This finger lies just above a glued sheet and gives a book's spine strip an edge to rest against. A spacer on its other side holds the cover board off, and strip and board must end up 10 mm apart.

Datum: the table's surface, and the rear of two M4 fixing screws.
- Screws: 18 mm up at 0, and 22 mm up at 15 mm forward. They come from the spacer's side, 12 mm long, through 8 mm of other parts.
- Spacer: 6 mm thick, 31 x 11 mm, centred 43 mm forward and 6.5 mm up. It has two 3.7 mm pins, 22 mm apart and 3.5 mm long, and a magnet.
- A rail shelf ends 11 mm behind the datum, 7 mm up.

Guide the strip to about 100 mm forward, without touching the glue. A hand may push the tip sideways with 20 N; it should give less than 0.5 mm. One shape for left and right; 400 a year.

The groove sets the thickness: 10 mm less the 6 mm spacer leaves 4 mm. The spacer's magnet needs steel, so I take 4 mm S235, laser cut and drilled in a jig. A thin PTFE coat keeps glue from sticking.

The two screw holes are tapped M4, and the 12 mm screws fill the whole thickness. Two plain 4 mm holes take the spacer's pins.

The lower edge runs 1 mm above the table, to 99 mm forward of the datum. The blade is 12 mm high at its root and 8 mm at the tip. The rear corner is cut back above the glue and stays 4 mm clear of the shelf.

With 20 N at the tip, the weakest place is the first pin hole, where 7.6 mm of height remains: 20 x 67 = 1340 N mm gives about 66 MPa. The tip gives about 0.25 mm. Flat on both faces, the finger serves either side.

The part in CadQuery (millimetres):

```python
"""Spine finger. y runs forward and z up; the table's surface is at z = 15, the rear fixing screw at y = 86."""

import cadquery as cq

TOP = 120
PIVOT_Z = 105
FINGER_T = 4
FINGER_LOW = TOP + 1 - PIVOT_Z  # set on a 1 mm shim before the finger screws are tightened
FINGER_SCREWS, SPACER_Y, SPACER_Z, PEG_PITCH = [(101, 37), (86, 33)], 129, 21.5, 22
BOTH = (1, -1)

PEGS = [(SPACER_Y + s * PEG_PITCH / 2, SPACER_Z) for s in BOTH]

# y, z and rounding radius of each corner
corners = [
    (90, FINGER_LOW, 5),
    (185, FINGER_LOW, 1),
    (185, 24, 1),
    (111, 28, 2),
    (107, 43, 4),
    (79, 43, 2),
    (79, 24, 5),
]

finger = (
    cq.Workplane("YZ")
    .polyline([(y, z) for y, z, r in corners])
    .close()
    .extrude(FINGER_T / 2, both=True)
)
for y, z, r in corners:
    finger = finger.edges("|X").edges(cq.selectors.NearestToPointSelector((0, y, z))).fillet(r)

holes = (
    cq.Workplane("YZ")
    .pushPoints(FINGER_SCREWS + PEGS)
    .circle(4 / 2)
    .extrude(FINGER_T, both=True)
)
finger = finger.cut(holes)

result = finger
```
